- Sits between a coping saw's wooden handle and the swivel sleeve that the handle is tightened against.
- Datum: the sleeve's end face, a ring 11.93 mm outside with an 8.5 mm mouth.
- A metal stud, 8.46 across, runs from the handle through the collar into the sleeve. Its 9.8 mm shoulder pulls the collar against the sleeve, and must seat 6.7 mm from the datum.
- The handle's neck is a wooden tenon 15.8 across and 6.3 long, behind which the wood widens to 18.4 mm. The grain runs along the axis and may split at the neck.
- Clamping force up to 2,150 N; side pushes on the handle bend the joint with 2.5 N m.
- Damp workshops, bare hands.
- Yearly need: 1,000.

The collar does two jobs: it passes the clamping force to the sleeve, and it bands the wood. For the first, an 8.5 mm bore lets the stud through and leaves its shoulder a ring of 18.7 mm². At 2,150 N that is 115 MPa, well inside what 6061-T6 stands. The flat front face, 15 mm across, covers the whole end of the sleeve.

For the second, a socket 16 mm across and 6.5 deep surrounds the tenon. It leaves 0.1 mm a side for epoxy and 0.2 mm at the end, so that the wood's shoulder seats on the rim. The ring around it is 19 mm across, and 1.3 mm of wall remains under the flutes to hold the neck together.

The part is turned and bored from bar, 13.2 mm long. Spanner flats, 13 mm across, and shallow flutes are milled afterwards, and it is anodised against damp and sweat.

The model, in FreeCAD:

```python
"""Handle collar. The handle's ferrule. The stud passes through it."""

import math

import FreeCAD as App
import Part
from FreeCAD import Vector

EDGE = 0.5
BREAK = 0.3
PILOT_D = 8.5
NECK_D, NECK_L, HEX_AF, HEX_L, RING_D, RING_L = 15, 2.2, 13, 3, 19, 8
FLUTES, FLUTE_D, FLUTE_DEPTH = 7, 2, 0.2  # to each of six fields; round like the cutter
SOCKET_L = 6.5
FERRULE_D = 16  # the collar's socket, which bands the handle's neck
RING_Z = NECK_L + HEX_L
KNOB_L = RING_Z + RING_L  # the collar's whole length
FLUTE_STEP = 60 / (FLUTES + 1)


def turned(*points):
    """A profile of (radius, z), revolved about z."""
    profile = [Vector(r, 0, z) for r, z in points]
    face = Part.Face(Part.makePolygon(profile + profile[:1]))
    return face.revolve(Vector(0, 0, 0), Vector(0, 0, 1), 360)


def fluted_blank():
    """The collar's outside: neck, spanner flats and fluted ring."""
    neck, ring = NECK_D / 2, RING_D / 2
    blank = turned(
        (0, 0),
        (neck - BREAK, 0),
        (neck, BREAK),
        (neck, RING_Z),
        (ring - EDGE, RING_Z),
        (ring, RING_Z + EDGE),
        (ring, KNOB_L - EDGE),
        (ring - EDGE, KNOB_L),
        (0, KNOB_L),
    )
    corner = HEX_AF / 2 / math.cos(math.radians(30))
    hexagon = [
        Vector(corner * math.cos(math.radians(a)), corner * math.sin(math.radians(a)), NECK_L)
        for a in range(30, 390, 60)
    ]
    core = Part.Face(Part.makePolygon(hexagon + hexagon[:1])).extrude(Vector(0, 0, HEX_L))
    flats = Part.makeCylinder(ring, HEX_L, Vector(0, 0, NECK_L)).cut(core)  # spanner flats
    blank = blank.cut(flats)
    flute = Part.makeCylinder(
        FLUTE_D / 2, RING_L, Vector(ring - FLUTE_DEPTH + FLUTE_D / 2, 0, RING_Z)
    )
    for i in range(1, FLUTES + 1):  # a plain strip stands over each corner of the flats
        flutes = [
            flute.rotated(Vector(0, 0, 0), Vector(0, 0, 1), a + i * FLUTE_STEP)
            for a in range(30, 390, 60)
        ]
        blank = blank.cut(flutes)
    return blank


pilot = Part.makeCylinder(PILOT_D / 2, KNOB_L)
socket = Part.makeCylinder(FERRULE_D / 2, SOCKET_L, Vector(0, 0, KNOB_L - SOCKET_L))
collar = fluted_blank().cut(pilot).cut(socket).removeSplitter()

result = collar
Part.show(result)
```
